Needed: a shelf for the robot's electronics, 4.4 kg, shaken at up to 3 g. Datum: body middle at floor level, x left, y back, z up.

Tapped M5 pads, 5 mm thick and with their tops at z 772.5, sit on two cross beams and carry it at (±178, -108), (52, 108) and (178, 108); one at (-178, 108) takes no screw and only supports. Pads may be 0.5 mm out. Room: x ±198, y -155 to 228.

Units screw on from above; nobody reaches below. Centre, then hole pitch, M4: computer (-70, 135), 212 × 100; router (118, 168), 124 × 50; buffer (119, 50), 134 × 50; relay (95, -120), 114 × 0; converters (70, -48) and (152, -48), 0 × 88. Circuit board, M3: x -180, -85, 10 at y -93 and 7.

Cables drop through round (-70, 40), about 150 × 25 mm, and others climb along the front edge and need tying. 40 a year.

A folded aluminium sheet, 2 mm thick, is light and needs no tool. The deck is 388 × 355 mm, which leaves 4 mm at each side. Its front edge turns down 22 mm and its rear edge 16 mm; these lips stiffen the two edges that overhang the beams.

All units are fixed from above, so the threads have to be in the sheet. Eighteen 5.4 mm holes take M4 clinch nuts, and six 4.2 mm holes take M3 standoffs, which lift the board off the metal. The shelf's own four M5 holes are 6.5 mm wide and take up the pads' scatter.

The cable window is 160 × 30 mm with 12 mm corners, so an edge trim can follow them. It lies between the computer and the board. Nine 5 mm holes along the front lip, 40 mm apart, take the cable ties for the harness.

The part in FreeCAD (millimetres):

```python
"""Shelf."""

import math
import FreeCAD as App
import Part
from FreeCAD import Vector

SKIN = 2  # aluminium panels; every bend has an inside radius of one thickness
LIP = 22  # depth of the front lip, which takes the cable ties
LOOSE = {4: 5.4, 5: 6.5}  # wide screw holes, by thread size: they take up the scatter of the pads
CLINCH_HOLE = {3: 4.2, 4: 5.4, 5: 6.4, 6: 8.7}
TUBE = 25
POST_Y = 108
BEAM_Z = (755, 935)
POD_PLATE_T = 5
SHELF_X, SHELF_FRONT, SHELF_REAR, SHELF_SCREWS = 194, -140, 215, ((-178, -1), (178, -1), (52, 1), (178, 1))
SHELF_WINDOW = ((-70, 40), (160, 30, 12))
SHELF_Z = BEAM_Z[0] + TUBE / 2 + POD_PLATE_T + SKIN
COMPUTER = ((-70, 135), (196, 140, 58), (212, 100))
ROUTER = ((118, 168), (110, 84, 28), (124, 50))
CONVERTER_12 = ((70, -48), (74, 74, 32), (0, 88))
CONVERTER_24 = ((152, -48), (74, 74, 48), (0, 88))
BUFFER = ((119, 50), (120, 84, 72), (134, 50))
SAFETY_RELAY = ((95, -120), (100, 34, 45), (114, 0))
BOARD = ((-85, -43), (200, 110, 1.6), (190, 100))
BOARD_HOLES = [Vector(k * BOARD[2][0] / 2, s * BOARD[2][1] / 2, 0) for k in (-1, 0, 1) for s in (-1, 1)]


def grid_of(pitch):
    return [Vector(x, y, 0) for x in sorted({-pitch[0] / 2, pitch[0] / 2}) for y in sorted({-pitch[1] / 2, pitch[1] / 2})]


def drill(seats, d, depth, way=Vector(0, 0, -1)):
    """Cutters for holes through the sheet, 1 mm proud on both sides."""
    return [Part.makeCylinder(d / 2, depth + 2, at - way, way) for at in seats]


def window(at, w, h, radius, depth):
    """Cutter for a window with rounded corners, 1 mm proud on both sides."""
    box = Part.makeBox(w, h, depth + 2, at - Vector(w / 2, h / 2, depth + 1))
    upright = [e for e in box.Edges if e.BoundBox.ZLength > depth]
    return box.makeFillet(radius, upright)


def section_point(y, z):
    return Vector(-SHELF_X, y, z)


def bend(y, radius, start, end):
    """An arc of the section about a bend's axis at y, between two angles in degrees."""
    angles = [math.radians(a) for a in (start, (start + end) / 2, end)]
    return Part.Arc(*[section_point(y + radius * math.cos(a), BEND_Z + radius * math.sin(a)) for a in angles]).toShape()


def on_shelf(unit):
    return Vector(*unit[0], SHELF_Z)


SHELF_SEATS = [Vector(x, s * POST_Y, SHELF_Z) for x, s in SHELF_SCREWS]
SHELF_UNIT_SEATS = [on_shelf(unit) + at for unit in (COMPUTER, ROUTER, BUFFER, SAFETY_RELAY, CONVERTER_12, CONVERTER_24) for at in grid_of(unit[2])]
STANDOFF_SEATS = [on_shelf(BOARD) + at for at in BOARD_HOLES]

# folded sheet: the deck with a lip down at the front and a shorter one at the rear
REAR_LIP = 16
BEND_Z = SHELF_Z - 2 * SKIN
front, rear = SHELF_FRONT + 2 * SKIN, SHELF_REAR - 2 * SKIN
section = Part.Wire([
    bend(front, 2 * SKIN, 180, 90),
    Part.makeLine(section_point(front, SHELF_Z), section_point(rear, SHELF_Z)),
    bend(rear, 2 * SKIN, 90, 0),
    Part.makeLine(section_point(SHELF_REAR, BEND_Z), section_point(SHELF_REAR, SHELF_Z - REAR_LIP)),
    Part.makeLine(section_point(SHELF_REAR, SHELF_Z - REAR_LIP), section_point(SHELF_REAR - SKIN, SHELF_Z - REAR_LIP)),
    Part.makeLine(section_point(SHELF_REAR - SKIN, SHELF_Z - REAR_LIP), section_point(SHELF_REAR - SKIN, BEND_Z)),
    bend(rear, SKIN, 0, 90),
    Part.makeLine(section_point(rear, SHELF_Z - SKIN), section_point(front, SHELF_Z - SKIN)),
    bend(front, SKIN, 90, 180),
    Part.makeLine(section_point(SHELF_FRONT + SKIN, BEND_Z), section_point(SHELF_FRONT + SKIN, SHELF_Z - LIP)),
    Part.makeLine(section_point(SHELF_FRONT + SKIN, SHELF_Z - LIP), section_point(SHELF_FRONT, SHELF_Z - LIP)),
    Part.makeLine(section_point(SHELF_FRONT, SHELF_Z - LIP), section_point(SHELF_FRONT, BEND_Z)),
])
shelf = Part.Face(section).extrude(Vector(2 * SHELF_X, 0, 0))

cutters = drill(SHELF_SEATS, LOOSE[5], SKIN)
cutters += drill(SHELF_UNIT_SEATS, CLINCH_HOLE[4], SKIN)
cutters += drill(STANDOFF_SEATS, CLINCH_HOLE[3], SKIN)
cutters.append(window(Vector(*SHELF_WINDOW[0], SHELF_Z + 0), *SHELF_WINDOW[1], SKIN))
cutters += drill([Vector(40 * k, SHELF_FRONT, SHELF_Z - 14) for k in range(-4, 5)], 5, SKIN, Vector(0, 1, 0))  # for cable ties

result = shelf.cut(cutters)
Part.show(result)
```
